Two of a cornet's tuning slides end in a tight U-turn that joins their two legs. Design the piece, or pieces, that make this turn.

- The legs are parallel, 19 mm between centres.
- Each ends in a socket 12.78 to 12.8 mm in bore and 3 mm deep; the two mouths are level.
- The airway in the legs is 11.7 mm and should run round the turn at that size.
- Small pull knobs are soldered on the outside of the turn, and the player tugs on them.
- Condensed breath lies inside.
- Our bender can't go much tighter than one and a half tube diameters on the centre line. We also have presses and sheet cutting.
- 2,000 complete turns a year.

Legs 19 mm apart mean a centre-line radius of 9.5 mm. For 12.7 mm tube that is 0.75 diameters, half of what the bender can do, and the outer wall would have to stretch by 67 per cent.

So the turn is split along its own plane into two pressed shells of 0.5 mm cartridge brass. Each is only 6.35 mm deep. A laser-cut blank is pressed and trimmed, and two are brazed edge to edge. The shell is symmetrical about its middle, so one tool makes both sides: 4,000 pressings a year.

A straight of 2.8 mm at each end enters the 3 mm socket and leaves 0.2 mm at the butt. The outside of 12.7 mm leaves 0.04 to 0.05 mm a side for solder, and the bore stays at 11.7 mm. The outside is silver plated.

CAD program (CadQuery, mm):

```python
"""Crook half."""

import cadquery as cq

TUBE_D, WALL = 12.7, 0.5
LAP = 3
BUTT = 0.2
LOW = 47
HIGH = 66
CROOK_R = (HIGH - LOW) / 2
CROOK = [LAP - BUTT, (180, CROOK_R), LAP - BUTT]


def bow_line(run):
    """A half turn about the origin, its legs toward -X."""
    first, (_, r), last = run
    return (
        cq.Workplane("XY")
        .moveTo(-first, -r)
        .lineTo(0, -r)
        .threePointArc((r, 0), (0, r))
        .lineTo(-last, r)
    )


def make_bow(run):
    return (
        cq.Workplane("YZ", origin=(-run[0], -run[1][1], 0))
        .circle(TUBE_D / 2)
        .circle(TUBE_D / 2 - WALL)
        .sweep(bow_line(run))
    )


upper = cq.Workplane("XY").box(
    4 * CROOK_R, 4 * CROOK_R, TUBE_D, centered=(True, True, False)
)

result = make_bow(CROOK).intersect(upper)
```
